Torque from a gearbox has to reach a robot's driving wheel through this axle, which also carries the wheel. Distances run outward from the gearbox's mounting face. The gearbox's fixed pilot stands 3 mm out from that face. The gearbox shaft is 14 mm in diameter with a 5 mm key and reaches 34 mm in. Two 25 × 47 × 12 mm ball bearings sit at 7 to 19 mm and 24 to 36 mm. The wheel's hub has a 25 mm bore, occupies 39 to 84 mm and is driven by an 8 × 7 × 28 mm key; it must come off outward for a new tyre. The wheel carries 540 N at 61.5 mm. Torque is 28 N m rated and 80 N m at peak, in both directions, in wet dust. Sixty axles are made yearly.

The bearings and the wheel share a nominal 25 mm, so the axle is turned from C45 with a single 31 mm collar, 3 mm wide, between them. The outboard bearing stops on one side of it and the hub on the other. A circlip at each end holds the rest.

The bearing seats are ground to 25.01 mm for a light press. The wheel seat is 24.96 mm, so the hub slides off once its circlip is out.

The gearbox shaft enters a 14.04 mm bore. I run that bore right through, because a through keyway can be broached. The price is a thin wall: the wheel's keyseat is 4 mm deep and leaves 1.5 mm over the bore. At 80 N m the shear there is about 80,000 / (2 × 285 × 1.5) = 94 MPa, which C45 bears. The keyseat lies opposite the keyway, so the two cuts never meet.

The through bore has a second price: left open at the wheel's end, it would let wet dust creep along the keyway to the gearbox's shaft seal. I close that end with a 15 mm rubber plug, 10 mm long, bedded in sealant that also fills the keyway beside it. The bore squeezes the plug by about 1 mm, which holds it while the sealant cures. It sits flush with the axle's end, so the hub still slides off over it, and it stays 44 mm clear of the gearbox shaft.

CAD program (FreeCAD, mm):

```python
"""Axle. z = 0 is the gearbox's mounting face and z points inward, so the brief's outward distances are negative here."""

import FreeCAD as App
import Part
from FreeCAD import Vector

WHEEL_W = 45
AXLE_D = 25
AXLE_COLLAR = 3
ARM_T = 36
KEY_GRIP = 0.03  # keyseats in shafts are P9
SERVO_SHAFT = 14
FIT = 0.04


def turn(profile):
    """Revolves corners (diameter, z) about z."""
    points = [Vector(d / 2, 0, z) for d, z in profile]
    face = Part.Face(Part.makePolygon(points + points[:1]))
    return face.revolve(Vector(0, 0, 0), Vector(0, 0, 1), 360)


def slot(length, width, centre):
    """A slot along z, square to x, with its overall length and width."""
    r = width / 2
    h = length / 2 - r
    a, b = centre + Vector(0, -r, -h), centre + Vector(0, -r, h)
    c, d = centre + Vector(0, r, h), centre + Vector(0, r, -h)
    return Part.Face(Part.Wire([
        Part.LineSegment(a, b).toShape(),
        Part.Arc(b, centre + Vector(0, 0, h + r), c).toShape(),
        Part.LineSegment(c, d).toShape(),
        Part.Arc(d, centre + Vector(0, 0, -h - r), a).toShape(),
    ]))


def groove(d, root, z, width=1.3):
    """The corners of a groove above the height z, from the top down."""
    return [(d, z + width), (root, z + width), (root, z), (d, z)]


AXLE_BEARING, AXLE_KEY, CIRCLIP = (25, 47, 12), (8, 7, 28), (23.9, 32, 1.2)  # bearing 6005, key DIN 6885, ring DIN 471
BEARING_Z = (-19, -ARM_T)
WHEEL_Z = (-ARM_T - AXLE_COLLAR - WHEEL_W, -ARM_T - AXLE_COLLAR)
CIRCLIP_Z = (BEARING_Z[0] + AXLE_BEARING[2], WHEEL_Z[0] - 1.3)
AXLE_SPAN = (WHEEL_Z[0] - 4, -3.3)
AXLE = [(SERVO_SHAFT + FIT, AXLE_SPAN[1]), (AXLE_D - 1, AXLE_SPAN[1]), (AXLE_D + 0.01, AXLE_SPAN[1] - 0.5), *groove(AXLE_D + 0.01, CIRCLIP[0], CIRCLIP_Z[0]), (AXLE_D + 0.01, -ARM_T), (31, -ARM_T), (31, WHEEL_Z[1]),
        (AXLE_D - FIT, WHEEL_Z[1]), *groove(AXLE_D - FIT, CIRCLIP[0], CIRCLIP_Z[1]), (AXLE_D - FIT, AXLE_SPAN[0] + 0.5), (AXLE_D - 1, AXLE_SPAN[0]), (SERVO_SHAFT + FIT, AXLE_SPAN[0])]
KEY_AT = Vector(-AXLE_D / 2 + 4, 0, sum(WHEEL_Z) / 2)  # the floor of the keyseat
SERVO_KEYWAY = (5.05, 9.3)

axle = turn(AXLE)
keyway = Part.makeBox(SERVO_KEYWAY[1], SERVO_KEYWAY[0], AXLE_SPAN[1] - AXLE_SPAN[0], Vector(0, -SERVO_KEYWAY[0] / 2, AXLE_SPAN[0]))
axle = axle.cut(keyway)  # a rubber plug in sealant, which isn't drawn, closes the wheel's end
keyseat = slot(AXLE_KEY[2], AXLE_KEY[0] - KEY_GRIP, KEY_AT).extrude(Vector(-5, 0, 0))
axle = axle.cut(keyseat)

result = axle.removeSplitter()
Part.show(result)
```
